On the right rear arm of our drone, two slim stays run back to the body to steady the arm. We need the bracket that joins them to the motor mount.

Datum: the mount's centre, x outward along the arm, z up. The mount's inner end face is at x = -42, spans y = ±42 and z = ±38, and has M5 threads at y = -35, z = ±27. The 52 mm arm tube leaves through its middle. Each stay ends in an eye 17 mm high, on an upright 6 mm pin at x = -60, at y = -95 and y = -165. The undersides of the eyes are at z = -78.5. The pins are pulled by hand before folding.

The lower motor fills a radius of 74 mm round the z axis from z = -38 down to -72, and widens to 85 mm below that. The arm's lock carries the thrust; allow 100 N along either stay, roughly along x. 2,000 a year.

The eyes need a level shelf, and the mount offers an upright face: one bend joins them. So it is laser-cut from 4 mm 5052-H32, which bends at an inside radius of 4 mm without cracking. At 2,000 a year that needs no tooling.

The upright plate lies on the mount's end face, starts at y = -28 to clear the tube, and tapers down and outward to a shelf 92 mm wide. The shelf's top is at z = -78.5, with 6.2 mm holes for the pins. The plate's inner edge steps outward as it drops, which keeps it about 9 mm from the motor's side; above the motor 5 mm remain.

A push on the outer stay bends the plate out of its plane. At its narrowest, 36 mm across the taper, 100 N × 98 mm over 97 mm³ gives 101 MPa, about half the yield. Two M5 screws hold it. It is tumbled before coating, since hands reach for the pins.

CAD program (CadQuery, mm):

```python
"""Right stay bracket."""

import cadquery as cq

CLEAR = {2.9: 3.2, 3: 3.4, 3.5: 3.9, 4: 4.5, 4.2: 4.6, 5: 5.5, 6: 6.6, 8: 9}
REAR_ROOT = cq.Vector(170, 317, 714)
MOUNT_L = 84
MOUNT_PORTS = [(a, b) for a in (-35, 35) for b in (-27, 27)]
STAY_Z = 644
STAY_EYE_T = 17
STAY_PIN = 6
STAY_SHEET, STAY_ARM_U, STAY_ARM_V = 4, -60, (95, 165)

STAY_SHELF = STAY_Z - STAY_EYE_T / 2 - REAR_ROOT.z
STAY_SHELF_V, STAY_SHELF_END = (STAY_ARM_V[0] - 11, STAY_ARM_V[1] + 11), STAY_ARM_U - 11
# A corner's third number is its radius
STAY_ARM_OUTLINE = [(STAY_SHELF_V[1], STAY_SHELF + STAY_SHEET), (STAY_SHELF_V[1], STAY_SHELF + 10, 3), (44, 33, 4), (28, 33, 4), (28, -33, 3), (70, -33, 6),
                    (STAY_SHELF_V[0], STAY_SHELF + 10, 3), (STAY_SHELF_V[0], STAY_SHELF + STAY_SHEET)]

# On the inner end of a rear mount; its shelf carries both stays above the lower rotor's disc
t, back, (near, far) = STAY_SHEET, -MOUNT_L / 2, STAY_SHELF_V

plate = (
    cq.Workplane("YZ", origin=(back, 0, 0))
    .polyline([(-c[0], c[1]) for c in STAY_ARM_OUTLINE])
    .close()
    .extrude(-t)
)
for y, z, radius in (c for c in STAY_ARM_OUTLINE if len(c) > 2):
    plate = plate.edges(cq.selectors.NearestToPointSelector((back - t / 2, -y, z))).fillet(radius)

# A strip bent from the plate into the shelf, with an inner radius of one thickness
shelf = (
    cq.Workplane("XZ", origin=(0, -near, 0))
    .moveTo(back, STAY_SHELF + t + 1)
    .lineTo(back, STAY_SHELF + t)
    .tangentArcPoint((back - 2 * t, STAY_SHELF - t), relative=False)
    .lineTo(STAY_SHELF_END, STAY_SHELF - t)
    .lineTo(STAY_SHELF_END, STAY_SHELF)
    .lineTo(back - 2 * t, STAY_SHELF)
    .tangentArcPoint((back - t, STAY_SHELF + t), relative=False)
    .lineTo(back - t, STAY_SHELF + t + 1)
    .close()
    .extrude(far - near)
)

mount_holes = (
    cq.Workplane("YZ", origin=(back, 0, 0))
    .pushPoints(MOUNT_PORTS[:2])
    .circle(CLEAR[5] / 2)
    .extrude(-t)
)
pin_holes = (
    cq.Workplane("XY", origin=(0, 0, STAY_SHELF))
    .pushPoints([(STAY_ARM_U, -v) for v in STAY_ARM_V])
    .circle((STAY_PIN + 0.2) / 2)
    .extrude(-t)
)

result = plate.union(shelf).cut(mount_holes).cut(pin_holes)
```
